- Sits inside the hinge end of a drone's laminated arm tube: 35 mm outside, 32 mm bore. Datum: the tube's end.
- A conical clamp squeezes the tube from outside between 30 and 50 mm from the end. The tube must stay round.
- Two M3 screws enter from one side at 5.5 and 33.5 mm. Their tips reach 11.8 mm from the axis and need threads.
- Three motor leads run through, after their XT60 plug, 18 mm across. Each time the arm folds, by 111°, they bend over this end.
- The hinge leaves 1 mm free in front of the tube's end.
- Light weight matters, as it flies. 18,000 a year; wet.

The tube's 1.5 mm laminate wall can neither hold a thread nor resist the clamp alone. A turned aluminium liner does both, and its round lands come straight off the lathe.

It is 31.8 mm in diameter, which leaves 0.1 mm all round for adhesive. It reaches 47 mm into the tube and backs all but the last 4 mm of the clamped length. The 23 mm bore passes the plug and leaves 4.4 mm of wall for each M3 thread.

Between the two lands the outside is cut down to 25.5 mm over 19 mm of length, clear of the cone and both screws. That saves about 15 g per arm.

A 1 mm flange stops on the tube's end, so the threads lie as deep as the drilled holes. It doesn't stop the liner from turning: both screws must go in before the adhesive sets. The mouth is rounded to 4.5 mm to spare the leads at every fold. Tumbling removes the remaining sharp edges.

The model, in FreeCAD:

```python
"""Tube liner. z runs into the tube from the flange's outer face, 1 mm in front of the tube's end.
TUBE_FROM (that face) and LEAF_SCREWS are measured along the arm from the hinge's pivot."""

import FreeCAD as App
import Part
from FreeCAD import Vector

TUBE_D = 35
TUBE_FROM = 7.5
LEAF_SCREWS = (14, 42)
LINER_D, LINER_BORE, LINER_L, LINER_CHAMFER = 31.8, 23, 48, 1
LINER_FLANGE_D, LINER_FLANGE, BELL_MOUTH = 34.8, 1, 4.5
WAIST_D, WAIST_FROM, WAIST_TO = 25.5, 11, 30


def circles_at(shape, z):
    return [e for e in shape.Edges if isinstance(e.Curve, Part.Circle) and abs(e.CenterOfMass.z - z) < 1e-3]


liner = Part.makeCylinder(LINER_D / 2, LINER_L)
liner = liner.fuse(Part.makeCylinder(LINER_FLANGE_D / 2, LINER_FLANGE))
liner = liner.cut(Part.makeCylinder(LINER_BORE / 2, LINER_L)).removeSplitter()
mouth = min(circles_at(liner, 0), key=lambda e: e.Curve.Radius)
liner = liner.makeFillet(BELL_MOUTH, [mouth])
liner = liner.makeChamfer(LINER_CHAMFER, circles_at(liner, LINER_L))

waist_base = Vector(0, 0, WAIST_FROM)
waist = Part.makeCylinder(TUBE_D / 2, WAIST_TO - WAIST_FROM, waist_base)
waist = waist.cut(Part.makeCylinder(WAIST_D / 2, WAIST_TO - WAIST_FROM, waist_base))
liner = liner.cut(waist)

for x in LEAF_SCREWS:
    liner = liner.cut(Part.makeCylinder(1.5, LINER_D, Vector(0, 0, x - TUBE_FROM), Vector(1, 0, 0)))  # M3

result = liner
Part.show(result)
```
